To climb walls, a pool robot must weigh little in water, and each of two floats has to lift at least 3 N, down to 5 m deep. A float hangs under a water duct on two bosses, 8.4 mm across and 23 mm apart crosswise, each taking a 4.2 mm screw with a 12 mm washer. From the point midway between the bosses, at the height of the duct's lower rib, there is room for 42 mm inward, 34 mm outward, 58 mm forward, 54 mm rearward and 58 mm down; the bosses' faces are 12 mm below that rib. It stays wet with pool water for hours; 120,000 a year.

Lift is volume, so the float fills most of its room: 65 × 104 × 56 mm, about 0.35 litre after its wells and rounded edges. At some 23 g that lifts about 3.2 N.

It is closed-cell foam blown in a shut mould, which gives a skin and the wells in one step. Closed cells keep the water out; how much they give under 0.05 MPa at 5 m is to be tested.

On the pool's floor the float pushes up against the duct's rib, and the screws carry nothing. In air they hold only its own weight. So 12 mm of foam lies between the rib and the washers, which rest on the bosses' faces and don't crush it. On a wall the 3.2 N act across the bosses, about 22 mm below their middle, and tip the float with some 70 N mm. If the washers take none of that, the bosses press the foam at the ends of their 12 mm with up to about 0.2 MPa, four times the water's pressure at 5 m; whether the wells keep their shape under it is to be tested too. Below the washers each well widens to more than 13 mm for washer and screwdriver. The sides taper by 1° and the lower edges are rounded, so that it leaves the mould easily.

The model, in FreeCAD:

```python
"""Pump float. Hangs under a side duct; the pair leaves 7 N of weight in the water, so that the tracks can climb a wall."""

import math
import FreeCAD as App
import Part
from FreeCAD import Vector

BOSS = 4.2
PUMP_FLOAT = (65, 104, 56)
PUMP_FLOAT_FLOOR = 12
FLOAT_BOSSES = [(-11.5, 175), (11.5, 171.5)]  # x from the middle; the second number, a height in the robot, isn't used here


def outline(w, length, r, z):
    """A rectangle around the z axis with corners of radius r."""
    x, y = w / 2 - r, length / 2 - r
    spots = [(x, y), (-x, y), (-x, -y), (x, -y)]
    arcs = [
        Part.makeCircle(r, Vector(u, v, z), Vector(0, 0, 1), 90 * k, 90 * (k + 1))
        for k, (u, v) in enumerate(spots)
    ]
    edges = []
    for a, b in zip(arcs, arcs[1:] + arcs[:1]):
        edges += [a, Part.makeLine(a.Vertexes[-1].Point, b.Vertexes[0].Point)]
    return Part.Wire(edges)


def turned(profile, at=(0, 0)):
    points = [Vector(x, 0, z) for x, z in profile]
    face = Part.Face(Part.makePolygon(points + points[:1]))
    return face.revolve(Vector(0, 0, 0), Vector(0, 0, 1), 360).translated(Vector(at[0], at[1], 0))


w, length, high = PUMP_FLOAT
well = [(0, 1), (BOSS + 0.25, 1), (BOSS + 0.4, -PUMP_FLOAT_FLOOR), (6.6, -PUMP_FLOAT_FLOOR), (7.4, -high - 1), (0, -high - 1)]

inset = high * math.tan(math.radians(1))
top = outline(w, length, 8, 0)
bottom = outline(w - 2 * inset, length - 2 * inset, 8 - inset, -high)
foam = Part.makeLoft([top, bottom], True, True)
foam = foam.makeFillet(4, [e for e in foam.Edges if e.CenterOfMass.z < -high + 0.01])
foam = foam.cut([turned(well, (u, 0)) for u, _ in FLOAT_BOSSES])

result = foam
Part.show(result)
```
